A hinged cover is needed, 300 a year, to press a floating seal plate on a microfluidic chip under a laser. From the chip's centre and the floor of the 92 mm wide channel where the cover lies, y rearward: 5 mm hinge pins with 0.6 mm washers lie at y 64, height 9; the seal plate, 64 x 56 with its top at 12.8, rises 0.7 and drops 0.8 mm on four 4 mm shoulder screws (x ±27, y ±22; heads at 18.8), under a 0.5 mm insulating sheet; four 6 mm springs at x ±27, y -13 and 5 reach up to 16 and push with 74 N at most; a 10 mm wide latch turns on a 3 mm pin at y -88, height 13, with a 5 mm spring behind it. The objective leaves 25 mm of height, light passes at y 2, leads, hoses and an earth wire leave rearward, and the cover must rest just past upright.

The cover carries the springs' force between hinge and latch, and its bores must agree, so I mill it in one piece from 6061 aluminium. Black anodising cuts stray light.

It is 18 mm high with a 4 mm roof. The cavity below is 65 mm wide, which leaves the seal plate 0.5 mm on each side. The latch takes 74 x 68 / 152 = 33 N. Two side bars of 12.8 x 18 mm bear the bending: 33 x 84 x 6 / (2 x 12.8 x 18²) = 2 MPa.

Spring pockets 2 mm deep hold the springs upright. A 16 mm window passes the light. The roof ends at y 47 with a 3 mm round, so leads and hoses bend out over it between two ears.

The tail reaches 8.5 mm behind the hinge and lands on the channel's floor at 93°, which is the stop. Its lower edge has a 10 mm radius; a square one would strike the floor on the way.

In front, a narrow nose holds the latch in a 10.4 mm slot.

The part in CadQuery (millimetres):

```python
"""Lid."""

from math import radians, tan
import cadquery as cq

SIDES = (-1, 1)
CLEAR = {2: 2.4, 2.5: 2.9, 3: 3.4, 4: 4.5, 5: 5.5, 6: 6.6}  # clearance holes; tapped holes are drawn at the thread's size
TIGHT = {3: 2.98, 4: 3.98, 5: 4.98}  # reamed for pins that are pressed in


def grid(dx, dy, x=0, y=0):
    """The corners of a rectangle about x, y, or a pair of points if one side is 0."""
    return sorted({(x + i * dx / 2, y + j * dy / 2) for i in SIDES for j in SIDES})


WINDOW_Y = 2
LID_Z = 234
LID_X = 45.3
LID_H = 18
ROOF = 4
ROOF_END = 47
LID_OPEN = 93
PIVOT_Y = 64
TAIL_R = 10
EAR_X = 27
ROOF_R = 3
LID_TAIL = LID_H / 2 / tan(radians(LID_OPEN / 2))  # lands on the channel's floor just past upright
FACE = (64, 56)  # the seal plate
SEAL_SPRINGS = grid(54, 18, 0, -4)
SEAL_COIL = 6
FACE_BOLTS = grid(54, 44)
LATCH_Y = -88
LATCH_Z = 247
LATCH_W = 10
LATCH_BACK = 7
LATCH_SLOT = 10
SPRING_Z = -8.5
LATCH_SPRING = 15
LID_EARTH = (25.5, 35)
TIES = grid(9, 0, 0, ROOF_END - 7)  # cable ties pass through two holes


def box(x0, x1, y0, y1, z0, z1, r=0):
    """A block between limits, its upright corners rounded by r."""
    block = cq.Workplane(origin=(x0, y0, z0)).box(x1 - x0, y1 - y0, z1 - z0, centered=False)
    return block.edges("|Z").fillet(r) if r else block


slot_end, slot = LATCH_Y + LATCH_SLOT, LATCH_W / 2 + 0.2

lid = (
    box(-LID_X, LID_X, -74, PIVOT_Y + LID_TAIL, 0, LID_H)
    .edges("|X and >Y and <Z").fillet(TAIL_R)
    .union(box(-15, 15, LATCH_Y - 6, 0, 0, LID_H))
    .edges("|Z").filter(lambda e: e.Center().y < 0).fillet(4.5)
)

lid = (
    lid.cut(box(-slot, slot, LATCH_Y - 10, slot_end, 0, LID_H))
    .cut(cq.Workplane().pushPoints(grid(2 * slot - 1, 0, 0, slot_end - 2.5)).circle(5 / 2).extrude(LID_H))
    .cut(box(-FACE[0] / 2 - 0.5, FACE[0] / 2 + 0.5, -FACE[1] / 2 - 0.5, 100, 0, LID_H - ROOF, 4.5))
    .cut(box(-EAR_X, EAR_X, ROOF_END, 100, 0, LID_H, 4.5))  # leads and hoses leave between the ears, over a round edge
    .edges(cq.selectors.BoxSelector(
        (-EAR_X - 1, ROOF_END - 1, LID_H - ROOF - 0.1), (EAR_X + 1, 100, LID_H - ROOF + 0.1)))
    .fillet(ROOF_R)
)

# holes through the roof
lid = (
    lid.faces(">Z").workplane(origin=(0, 0, LID_H))
    .pushPoints([(0, WINDOW_Y)]).hole(16, ROOF)
    .faces(">Z").workplane(origin=(0, 0, LID_H))
    .pushPoints(FACE_BOLTS).hole(4.1, ROOF)
    .faces(">Z").workplane(origin=(0, 0, LID_H))
    .pushPoints([LID_EARTH]).hole(4, ROOF)
    .faces(">Z").workplane(origin=(0, 0, LID_H))
    .pushPoints(TIES).hole(CLEAR[4], LID_H)
)

seal_springs = (
    cq.Workplane(origin=(0, 0, LID_H - ROOF))
    .pushPoints(SEAL_SPRINGS).circle((SEAL_COIL + 0.3) / 2).extrude(ROOF / 2)
)
pivot = cq.Workplane("YZ", origin=(-LID_X, PIVOT_Y, LID_H / 2)).circle(5.05 / 2).extrude(2 * LID_X)
latch_pin = cq.Workplane("YZ", origin=(-15, LATCH_Y, LATCH_Z - LID_Z)).circle(TIGHT[3] / 2).extrude(30)
latch_spring = (
    cq.Workplane("XZ", origin=(0, slot_end, LATCH_Z + SPRING_Z - LID_Z))
    .circle(6.2 / 2).extrude(-(LATCH_SPRING + LATCH_BACK - 1 - LATCH_SLOT))
)

result = lid.cut(seal_springs).cut(pivot).cut(latch_pin).cut(latch_spring)
```
